The lower half of a wafer polishing head slides and tilts under its housing. A rod joins them: it takes the pad's sideways drag and leads air down to the wafer.

Heights are from the face the rod stands on, with the housing down.
- Below: a steel hub, 25 mm across, with an 8 mm through bore and four M3 threads on a 19 mm circle. An O-ring round the bore, in a seat 11.6 mm across and 1.2 mm deep in the hub's top face, seals the air against the rod's flat underside. It sits on a thin web that bends about a point at -7.7 mm.
- Stops: a ledge at -0.5 mm and the base at +4.5 mm, within a 77 mm bore. They must end the tilt at 0.75° each way. The base has a 27 mm hole.
- Housing: two PTFE-lined bushes of 12 mm bore, from 8 to 20 mm and from 50.5 to 62.5 mm, with two O-rings between. It rises 7 mm. The spindle's face is at 68 mm.
- Drag: 750 N at the web, turning round the rod at up to 120 rpm.
- Air: 40 kPa of vacuum to 80 kPa, dry, 60 °C.
- 400 a year.

Drag bends the rod hardest at full stroke, when the lower bush's centre is 28.7 mm above the web. 750 N × 28.7 mm on a section modulus of 165 mm³ gives 130 MPa, reversed with every turn. 17-4PH, bought aged with a yield of 1,000 MPa, carries this with ease, and needs no heat treatment that could bend the rod after turning.

The shaft is ground to 11.97 mm, for a close sliding fit in the bushes and a smooth face for the O-rings. Its end tapers slightly so that it enters them without cutting.

The foot is the tilt stop. At 38 mm radius, 0.75° moves its edge 0.5 mm, so it is 76 mm across and 4 mm thick in the 5 mm space. Foot and rod are one piece, with no joint to work loose. A spigot 5 mm long centres it in the hub.

The air bore is drilled from both ends, 40 mm deep at 4.5 mm and 30 mm at 3.5 mm, about nine diameters each. The rod ends 3 mm below the spindle's face.

CAD program (FreeCAD, mm):

```python
"""Gimbal rod."""

from math import cos, radians, sin
import FreeCAD as App
import Part
from FreeCAD import Vector


def polar(r, angle):
    return (r * cos(radians(angle)), r * sin(radians(angle)))


def circle(r, n, start=0):
    return [polar(r, start + 360 * k / n) for k in range(n)]


CLEAR = {3: 3.4, 4: 4.5, 5: 5.5}
WEAR_T, GLUE, BACKING_T, EDGE_T, BASE_T, CLAMP_T, COVER_T = 4.8, 0.2, 11, 5, 24, 16, 6
NECK_H = 8
FLANGE_T = 12
BACKING_Z = WEAR_T + GLUE
EDGE_Z = BACKING_Z + BACKING_T
BASE_Z = EDGE_Z + EDGE_T
CLAMP_Z = BASE_Z + BASE_T
COVER_Z = CLAMP_Z + CLAMP_T
DECK_Z = COVER_Z + COVER_T
FLANGE_Z = DECK_Z + NECK_H
TOP_Z = FLANGE_Z + FLANGE_T
TILT = 0.75
LINER_BORE = 12
ROD_R, ROD_BORE, ROD_SUNK, ROD_CHAMFER = (LINER_BORE - 0.03) / 2, 3.5, 3, 0.4  # ground to f7
ROD_FOOT_BORE, ROD_STEP = 4.5, 35
FOOT_R = 38
FOOT_T = 4
SPIGOT_R = 4
SPIGOT_L = 5
ROD_SCREWS = circle(9.5, 4)
FLEXURE_Z = 11
REGISTER_H = 2.5
FLEXURE_H = BASE_Z + REGISTER_H - FLEXURE_Z
FOOT_PLAY = round(FOOT_R * sin(radians(TILT)), 2)  # above and below the rod's foot; it limits the web's tilt and its lift
HUB_H = FLEXURE_H - FOOT_PLAY - FOOT_T
ROD_Z = FLEXURE_Z + HUB_H
ROD_L = TOP_Z - ROD_SUNK - ROD_Z


def turned(corners):
    """A solid of revolution about Z from (r, z) corners."""
    points = [Vector(r, 0, z) for r, z in corners]
    section = Part.Face(Part.makePolygon(points + points[:1]))
    return section.revolve(Vector(0, 0, 0), Vector(0, 0, 1), 360)


def rim(shape, r, z):
    """The circular edges of radius r at height z."""
    return [e for e in shape.Edges
            if isinstance(e.Curve, Part.Circle)
            and abs(e.Curve.Radius - r) < 1e-4
            and abs(e.Curve.Center.z - z) < 1e-4]


def holes(points, d, z, depth):
    """Holes upward from height z."""
    return [Part.makeCylinder(d / 2, depth, Vector(x, y, z)) for x, y in points]


ROD = [(ROD_FOOT_BORE / 2, -SPIGOT_L), (SPIGOT_R - 0.02, -SPIGOT_L), (SPIGOT_R - 0.02, 0),
       (FOOT_R, 0), (FOOT_R, FOOT_T), (ROD_R, FOOT_T), (ROD_R, ROD_L - 1.2),
       (ROD_R - ROD_CHAMFER, ROD_L), (ROD_BORE / 2 + ROD_CHAMFER, ROD_L), (ROD_BORE / 2, ROD_L - ROD_CHAMFER),
       (ROD_BORE / 2, ROD_STEP), (ROD_FOOT_BORE / 2, ROD_STEP)]

# Slides in the bushing, and leads air to the wafer's centre zone; its foot stops between the flexure's ledge and the base.
rod = turned(ROD)
rod = rod.makeFillet(0.5, rim(rod, SPIGOT_R - 0.02, -SPIGOT_L) + rim(rod, ROD_R, FOOT_T))
rod = rod.cut(holes(ROD_SCREWS, CLEAR[3], 0, FOOT_T))

result = rod
Part.show(result)
```
